Lid of the housing of a drone's water sampler, used in rain. Datum: rope axis, x aft, z above the docked bucket's base.

Below it the shell, 84 mm wide to x 27 and 54 mm from x 87 to 155, ends at z 204, rising to 209 between x 36 and 72. Its M2.5 threads sit at x −44, 35, 83, 158; y ±34.5, ±34.5, ±21, ±17; z 189, 199, 207, 207.

A metal rail, 82 × 50 × 2.5 mm from x −52, must lie flush with the top at z 215. The winch frame, top z 210.5, meets the rail at x −15 to 13, y ±24.5, and carries 115 N, which this lid mustn't. Two M3 rail screws at x −45, y ±19.5 find no frame below. More frame threads: x 34.5, y ±21. A 58 × 16 × 1 mm window centres on x 124.5. 500 a year.

The lid must keep out of the load path, so it has a 30 × 50 mm opening where frame and rail meet metal to metal. Round that opening a tray, with 0.2 mm of play, sinks the rail flush. The two front rail screws go into M3 inserts in the lid itself, and two M3 screws hold it to the frame behind.

Behind the opening the tray's floor lies between frame and rail, which are 2 mm apart. A full 2 mm floor would exactly fill that, and a moulding 0.1 mm too thick would hold the rail off the frame and take load. That stretch of floor therefore lies 0.1 mm lower, at z 212.4, and is 1.9 mm thick.

The tray alone doesn't keep rain out of the gap round the rail: beside the opening the floor reaches only 0.2 mm under it, and water would drip into the winch. So a 1 mm bead of neutral-cure silicone goes round the tray before the rail is laid in, and is spread up the tray's wall. There it is 0.3 mm thick and fills the gap. Left on the floor it would get between frame and rail, since the frame starts 0.7 mm from that wall. A dab goes under the heads of the rail's own screws, which pass through it inside that bead, of the two M3 screws behind and of the eight M2.5 screws. Whoever takes the rail off must lay the silicone afresh.

It is moulded in ABS with 2 mm walls, and everything draws along z, so the mould needs no slides. The shell's screws lie 202 mm apart end to end, and two mouldings never shrink quite alike. The M2.5 screws therefore get 3.1 mm holes, which allow 0.3 mm each way, in wells 5.5 mm wide at the top. The front two wells narrow to 5.0 mm at the screws' 4.5 mm heads, which leaves 0.25 mm there. That is still enough: a difference in shrinkage of 0.1% makes 0.2 mm over the whole 202 mm.

Lips 1.2 mm thick reach 2 mm below the joint and centre the lid, 0.15 mm clear of the shell's wall. The window lies in a recess 1 mm deep, on a 3 mm ledge that takes its tape.

The part in CadQuery (millimetres):

```python
"""Top cover."""

import math
import cadquery as cq

WALL = 2
NOSE_X, TAIL_X = -79, 170
TOP_Z = 215
SEAM_Z, TAIL_SEAM_Z = 204, 209  # the joint of shell and cover climbs to the tail
SEAM_CLIMB = (36, 72)
HALF, NOSE_HALF = 42, 32  # half widths at the seam
CREASE_X = -57.5
NOSE_RAKE = math.tan(math.radians(17.5))
SIDE_LEAN = math.tan(math.radians(3.5))
DRAFT = math.tan(math.radians(1))
# rows: x, half width at the seam, half width of the flat top
BODY_ROW = (CREASE_X, HALF, 35)
WAIST_ROWS = [
    (27, HALF, 35),
    (34.5, 41.9, 35),
    (42, 41.2, 34.7),
    (49.5, 39.4, 33.5),
    (57, 36.2, 31),
    (64.5, 32.3, 28),
    (72, 29, 25),
    (79.5, 27.3, 23.3),
    (87, 27, 23),
]
TAIL_ROW = (155, 27, 23)
NOSE_TOP_Z, END_TOP_Z = 208, 212
NOSE_ROUND = 1.2
WINDOW_X, WINDOW, WINDOW_T = 124.5, (58, 16), 1
COVER_SCREWS = [(-44, 34.5, 189), (35, 34.5, 199), (83, 21, 207), (158, 17, 207)]  # x, half spacing, height of the seat
WELL_D = 5.5
COVER_HOLE, COVER_BOSS_D = 3.1, 7.4  # ISO 273 coarse, since shell and cover shrink differently over 200 mm
RAIL_X = (-52, 30)
RAIL_FLANGE_HALF = 25
RAIL_FLANGE_T = 2.5
RAIL_Z = TOP_Z - RAIL_FLANGE_T
RAIL_SCREW = (-45, 19.5)
FRAME_STAY = (34.5, 21)  # two more screws hold the cover to the frame
PLINTH_X = (-15, 13)  # here the frame reaches through the cover to the rail
FLOOR_DROP = 0.1  # behind the plinth the tray's floor clears the rail, so that a thick moulding can't lift it
FRAME_TOP_Z = RAIL_Z - WALL


def pairs(*places):
    """Each (x, y, ...) and its twin on the other side."""
    return [(x, side * y, *rest) for x, y, *rest in places for side in (-1, 1)]


def seam_z(x):
    share = min(max((x - SEAM_CLIMB[0]) / (SEAM_CLIMB[1] - SEAM_CLIMB[0]), 0), 1)
    return SEAM_Z + share * (TAIL_SEAM_Z - SEAM_Z)


def half_width(half, z):
    return half + (z - SEAM_Z) * SIDE_LEAN


def round_corner(start, corner, end):
    """A quarter of an ellipse whose end tangents meet at the corner."""
    u, v = corner - end, corner - start
    columns = [u, v, u.cross(v), start + end - corner]
    matrix = cq.Matrix(list(zip(*(column.toTuple() for column in columns))))
    return cq.Edge.makeCircle(1, angle1=0, angle2=90).transformGeometry(matrix)


def outline_across(x, rake, right_side):
    """A closed, symmetric outline across x from the runs of its right side: (y, z) pairs are lines, triples round corners."""
    runs = [*right_side, *([(-y, z) for y, z in run[::-1]] for run in right_side[::-1])]
    runs = [[cq.Vector(x - (z - SEAM_Z) * rake, y, z) for y, z in run] for run in runs]
    edges = []
    for run, following in zip(runs, runs[1:] + runs[:1]):
        edges.append(cq.Edge.makeLine(*run) if len(run) == 2 else round_corner(*run))
        if (run[-1] - following[0]).Length > 1e-6:
            edges.append(cq.Edge.makeLine(run[-1], following[0]))
    return cq.Wire.assembleEdges(edges)


def cover_outline(row, rake, side, roof, top=TOP_Z):
    x, half, flat = row
    seam = seam_z(x)
    edge, knee = half_width(half, seam) - side, seam + 0.8 - roof * 0.25
    flat, top = flat - side * 0.4, top - roof
    crown = [(flat - (flat - edge) * 0.25, top - (top - knee) * 0.25), (flat, top), (flat - 1.2, top)]
    skirt = (edge - (knee - seam) * SIDE_LEAN, knee)
    return outline_across(x, rake, [[(edge + (seam - 198) * SIDE_LEAN, 198), skirt], [skirt, crown[0]], crown])


def waist_slopes():
    """How much thicker than the wall each waist row is drawn, since it cuts a slope."""
    inner = [math.hypot(1, (b[1] - a[1]) / (b[0] - a[0])) for a, b in zip(WAIST_ROWS, WAIST_ROWS[2:])]
    return [1, *inner, 1]


def skinned(nose, waist, tail):
    """One solid: flat facets to the nose and the tail's end, one flowing skin through the waist."""
    runs = [
        cq.Solid.makeLoft([*nose, waist[0]], True),
        cq.Solid.makeLoft(waist),
        cq.Solid.makeLoft([waist[-1], *tail], True),
    ]
    faces = [sorted(run.Faces(), key=lambda face: face.Center().x) for run in runs]
    return cq.Solid.makeSolid(cq.Shell.makeShell(faces[0][:-1] + faces[1][1:-1] + faces[2][1:])).fix()


def cover_form(wall=0):
    """The cover's outside, or with a wall the room in it; both run on below the seam."""
    nose_row = (NOSE_X + wall * 1.2, NOSE_HALF + wall * 0.55, 26)
    nose = [
        cover_outline(nose_row, -2 * DRAFT, wall * 1.1, wall * 0.7, NOSE_TOP_Z),
        cover_outline(BODY_ROW, NOSE_RAKE, wall, wall),
    ]
    waist = [cover_outline(row, 0, wall * a, wall) for row, a in zip(WAIST_ROWS, waist_slopes())]
    end_row = (TAIL_X + 0.35 - wall, 21 + wall * 0.4, 17.5)
    tail = [
        cover_outline(TAIL_ROW, 0, wall, wall),
        cover_outline(end_row, 2 * DRAFT, wall * 1.08, wall * 0.7, END_TOP_Z),
    ]
    return skinned(nose, waist, tail)


def rounded_box(width, height, radius):
    return cq.Sketch().rect(width, height).vertices().fillet(radius)


def upright_box(x, z0, z1, length, width, radius):
    return cq.Workplane(origin=(x, 0, z0)).placeSketch(rounded_box(length, width, radius)).extrude(z1 - z0).val()


def tapered_box(x, y, z0, z1, length, width, radius, growth):
    """An upright rounded box, longer and wider by the growth at z1."""
    foot = rounded_box(length, width, radius)
    head = rounded_box(length + growth, width + growth, radius).moved(cq.Location((0, 0, z1 - z0)))
    return cq.Workplane(origin=(x, y, z0)).placeSketch(foot, head).loft(ruled=True).val()


def tapered(x, y, z0, z1, d0, d1):
    """An upright round boss or core, d0 across at z0 and d1 at z1."""
    place = cq.Vector(x, y, z0)
    if d0 == d1:
        return cq.Solid.makeCylinder(d0 / 2, z1 - z0, place)
    return cq.Solid.makeCone(d0 / 2, d1 / 2, z1 - z0, place)


def tray(z0, z1, more):
    """The recess for the rail, or grown by a wall its underside."""
    length, width = RAIL_X[1] - RAIL_X[0] + 2 * more, 2 * (RAIL_FLANGE_HALF + more)
    return tapered_box(sum(RAIL_X) / 2, 0, z0, z1, length, width, 2 + more, (z1 - z0) * 0.1)


def cover_fittings():
    """The tray, screw wells and lips that stand in the cover's room."""
    solid = [tray(FRAME_TOP_Z, TOP_Z, WALL)]
    solid += [tapered(x, y, seat, TOP_Z, COVER_BOSS_D, COVER_BOSS_D + (TOP_Z - seat) * DRAFT * 1.2) for x, y, seat in pairs(*COVER_SCREWS)]
    solid += [tapered(x, y, FRAME_TOP_Z, TOP_Z, 9, 9.3) for x, y in pairs(FRAME_STAY)]
    solid += [tapered(x, y, SEAM_Z + 1, RAIL_Z, 7.6, 7.9) for x, y in pairs(RAIL_SCREW)]
    for x0, x1, half in ((-36, 26, HALF), (91, 151, TAIL_ROW[1])):  # lips that locate it in the shell
        seam = seam_z(x0)
        outer = half_width(half, seam - 2) - WALL - 0.15
        for side in (-1, 1):
            solid.append(tapered_box((x0 + x1) / 2, side * (outer - 0.6), seam - 2, TOP_Z, x1 - x0, 1.2, 0.3, 0.3))
    return solid


def cover_openings():
    """Recesses and holes that open upward."""
    front_floor = cq.Solid.makeBox(
        PLINTH_X[1] - RAIL_X[0] + 1,
        2 * RAIL_FLANGE_HALF + 2,
        1,
        cq.Vector(RAIL_X[0] - 1, -RAIL_FLANGE_HALF - 1, RAIL_Z - 1),
    )
    cuts = [tray(RAIL_Z - FLOOR_DROP, TOP_Z + 1, 0.2).cut(front_floor)]  # silicone on its wall seals the rail in
    cuts.append(
        upright_box(
            sum(PLINTH_X) / 2 + 0.8,
            FRAME_TOP_Z - 0.5,
            RAIL_Z + 0.5,
            PLINTH_X[1] - PLINTH_X[0] + 2.2,
            2 * RAIL_FLANGE_HALF - 0.4,
            0.3,
        )
    )
    for x, y, seat in pairs(*COVER_SCREWS):
        cuts.append(tapered(x, y, seat + 2, TOP_Z + 1, WELL_D - (TOP_Z - seat) * DRAFT * 1.1, WELL_D))
        cuts.append(tapered(x, y, seat - 0.5, seat + 3, COVER_HOLE, COVER_HOLE))
    for x, y in pairs(FRAME_STAY):
        cuts += [tapered(x, y, RAIL_Z, TOP_Z + 1, 6, 6.2), tapered(x, y, FRAME_TOP_Z - 0.5, TOP_Z, 3.4, 3.4)]
    cuts += [tapered(x, y, RAIL_Z - 6, TOP_Z, 4, 4) for x, y in pairs(RAIL_SCREW)]
    for z0, z1, less in ((TOP_Z - WINDOW_T, TOP_Z + 1, -0.3), (TOP_Z - WALL - 0.5, TOP_Z, 6)):
        cuts.append(upright_box(WINDOW_X, z0, z1, WINDOW[0] - less, WINDOW[1] - less, (WINDOW[1] - less) / 2 - 0.1))
    return cuts


# All that lies below the seam
below_seam = (
    cq.Workplane("XZ")
    .polyline(
        [
            (-200, SEAM_Z),
            (SEAM_CLIMB[0], SEAM_Z),
            (SEAM_CLIMB[1], TAIL_SEAM_Z),
            (300, TAIL_SEAM_Z),
            (300, SEAM_Z - 120),
            (-200, SEAM_Z - 120),
        ]
    )
    .close()
    .extrude(150, both=True)
    .val()
)

fittings = cover_fittings()
room = cover_form(WALL).cut(*fittings).clean()
feet = [
    fitting.intersect(below_seam)
    for fitting in fittings
    if fitting.BoundingBox().zmin < seam_z(fitting.Center().x)
]

cover = cq.Workplane(obj=cover_form()).faces("<X").edges().fillet(NOSE_ROUND).val()
cover = cover.cut(below_seam).clean()
cover = cover.cut(room).clean()
cover = cover.fuse(*feet).clean()
cover = cover.cut(*cover_openings()).clean()

result = cq.Workplane(obj=cover)
```
